On each arm of a spraying drone a coloured navigation lamp sits in the end of a controller tray, and this cover keeps knocks off it while letting its light out. Measured from the tray's end wall and floor, the lamp's 18 x 40 mm base is centred 18.5 mm in, and its two domes reach 33 mm up; the tray is 55.5 mm wide at the floor with a 1.3 mm rounded inside corner, and a heat sink closes the space 35.5 mm from the wall. Two 1.5 mm leads come from the sink's side 10 mm up, and each side wall of the tray has a 3.4 mm hole 14.5 mm in and 8.5 mm up, for a 2.9 x 9.5 mm tapping screw. The lamp itself is potted, sun and spray are constant, and 1,600 covers are wanted a year.

Light and knocks together point to clear polycarbonate, and 1,600 a year to a mould. It has to be a UV-stabilised grade, since plain polycarbonate yellows and turns brittle in constant sun. Solvents in some crop sprays can also craze it, most of all round the screws, so a screwed-down cover has still to be tried with the sprays in use. The cover is a hood with 3 mm walls, 34.8 mm long and 55.2 mm wide, so it drops into the tray with a little play and stops just short of the heat sink.

Everything draws upward. The walls taper by 0.6°. The leads pass through a notch 22 mm wide and 18.5 mm high that is open at the foot, and its edges lean 4° so the two mould halves can shut against each other there. The screw holes are drilled afterwards. That way the mould needs no slides.

A rib behind each screw brings the grip to nearly 6 mm. The foot has a 1.3 mm chamfer all round to clear the tray's rounded corner. The hood isn't sealed, since the lamp is potted.

CAD program (FreeCAD, mm):

```python
"""Lamp cover. x runs along the arm from the rotor's axis, and z up from the axis of the arm's tube:
the inside of the tray's end wall lies at x = -225.5 and the tray's floor at z = 22.5."""

import FreeCAD as App
import Part
from FreeCAD import Vector
import math

TRAY_X = (-228, -56)
TRAY_Z = (20, 38)
TRAY_WALL = 2.5
SINK_X = (-190, -108)
LID_Y = 27.6
SIDE_Z = 31
LID_SCREW_X = (-211, -97)
SHUT_OFF = 4


def sin(angle):
    return math.sin(math.radians(angle))


def tan(angle):
    return math.tan(math.radians(angle))


def both(half):
    """An outline that is symmetric about its first axis, from one half."""
    return [*half, *[(p[0], -p[1], *p[2:]) for p in reversed(half)]]


def across(half):
    """An outline that is symmetric about its second axis, from one half."""
    return [*half, *[(-p[0], *p[1:]) for p in reversed(half)]]


def direction(p, q):
    return Vector(q[0] - p[0], q[1] - p[1], 0).normalize()


def inset(points, by):
    """The outline moved inward; a corner's radius follows it."""
    turn = math.copysign(1, sum(p[0] * q[1] - q[0] * p[1] for p, q in zip(points, points[1:] + points[:1])))
    moved = []
    for before, p, after in zip(points[-1:] + points[:-1], points, points[1:] + points[:1]):
        a, b = direction(before, p), direction(p, after)
        shift = Vector(-a.y - b.y, a.x + b.x, 0) * (turn * by / (1 + a.dot(b)))
        radius = [max(p[2] - by * turn * math.copysign(1, a.cross(b).z), 0.5)] if len(p) > 2 else []
        moved.append((p[0] + shift.x, p[1] + shift.y, *radius))
    return moved


def outline(points):
    """A wire through corners (x, y) or (x, y, radius)."""
    corners = []
    for before, p, after in zip(points[-1:] + points[:-1], points, points[1:] + points[:1]):
        here = Vector(p[0], p[1], 0)
        if len(p) > 2:
            a, b = direction(p, before), direction(p, after)
            half = math.degrees(a.getAngle(b)) / 2
            middle = (a + b).normalize()
            corners.append([here + a * (p[2] / tan(half)), here + middle * (p[2] / sin(half) - p[2]), here + b * (p[2] / tan(half))])
        else:
            corners.append([here])
    edges = []
    for corner, following in zip(corners, corners[1:] + corners[:1]):
        if len(corner) == 3:
            edges.append(Part.Arc(*corner).toShape())
        if (corner[-1] - following[0]).Length > 1e-6:
            edges.append(Part.LineSegment(corner[-1], following[0]).toShape())
    return Part.Wire(edges)


def box(x0, x1, y0, y1):
    return [(x0, y0), (x1, y0), (x1, y1), (x0, y1)]


def slab(points, start, end, plane):
    """Extrudes an outline between two offsets of a plane."""
    prism = Part.Face(outline(points)).extrude(Vector(0, 0, end - start))
    prism.translate(Vector(0, 0, start))
    return prism.transformed(plane.toMatrix())


def taper(points, start, end, draft):
    """The same along z with draft: the outline holds at start and draws in toward end."""
    foot = outline(points).translated(Vector(0, 0, start))
    head = outline(inset(points, abs(end - start) * tan(draft))).translated(Vector(0, 0, end))
    return Part.makeLoft([foot, head], True, True)


def lowest(shape):
    return min(shape.Faces, key=lambda face: face.CenterOfMass.z)


def creases(shape):
    """Its edges at which two faces meet at an angle."""
    found = []
    for edge in shape.Edges:
        middle = edge.valueAt((edge.FirstParameter + edge.LastParameter) / 2)
        faces = [face for face in shape.Faces if any(edge.isSame(other) for other in face.Edges)]
        normals = [face.normalAt(*face.Surface.parameter(middle)) for face in faces]
        if len(normals) == 2 and normals[0].cross(normals[1]).Length > sin(5):
            found.append(edge)
    return found


def eased(room, radius):
    """The room in a moulding, with its corners rounded; the edges of its open side, which faces down, stay square."""
    rim = lowest(room).Edges
    return room.makeFillet(radius, [edge for edge in creases(room) if not any(edge.isSame(other) for other in rim)])


END = App.Placement(Vector(0, 0, 0), App.Rotation(Vector(1, 1, 1), 120))  # sketch in (y, z), extrude along +x
SIDE = App.Placement(Vector(0, 0, 0), App.Rotation(Vector(1, 0, 0), 90))  # sketch in (x, z), extrude along -y
LID_FLOOR = TRAY_Z[0] + TRAY_WALL
FOOT_CHAMFER = 1.3  # on heat sink and hoods, to clear the tray's rounded corner
LID_WALL, LID_RIB = 3, 2.8
LAMP_SIDE = [(-240, 0), (-240, 44), (-215, 64, 8), (-170, 66), (-170, 0)]
LAMP_SPAN = (TRAY_X[0] + TRAY_WALL + 0.5, SINK_X[0] - 0.2)


def lid_skin(wall):
    """The lamp cover is a hood that closes against the heat sink's end."""
    x0, x1 = LAMP_SPAN
    plan = both([(x0, LID_Y, 6), (x1, LID_Y)])
    skin = taper(inset(plan, wall), LID_FLOOR - 0.1 * wall, 72, 0.6)
    skin = skin.common(slab(inset(LAMP_SIDE, wall), -40, 40, SIDE))
    skin = skin.common(slab(inset(across([(40, 0), (40, 44), (16, 74)]), wall), -250, -50, END))
    return skin.removeSplitter().Solids[0]


def lid_notch():
    x, half, top = LAMP_SPAN[1], 11, 41
    return taper(box(x - 2 * LID_WALL, x + 2 * LID_WALL, -half, half), LID_FLOOR - 0.1, top, SHUT_OFF)


def lid_moulding():
    piece = lid_skin(0)
    piece = piece.makeChamfer(FOOT_CHAMFER, lowest(piece).Edges)
    piece = piece.cut(eased(lid_skin(LID_WALL), LID_WALL / 2))
    # ribs give the screws their grip
    screw = LID_SCREW_X[0]
    within = lid_skin(LID_WALL / 2)
    for k in (-1, 1):
        rib = taper(box(screw - 3.4, screw + 3.4, k * (LID_Y - LID_WALL - LID_RIB - 0.4), k * (LID_Y - 1)), 70, LID_FLOOR, 0.6)
        piece = piece.fuse(rib.common(within))
    return piece.removeSplitter().cut(lid_notch())


piece = lid_moulding()
piece = piece.cut(Part.makeCylinder(2.4 / 2, 80, Vector(LID_SCREW_X[0], -40, SIDE_Z), Vector(0, 1, 0)))

result = piece.removeSplitter()
Part.show(result)
```
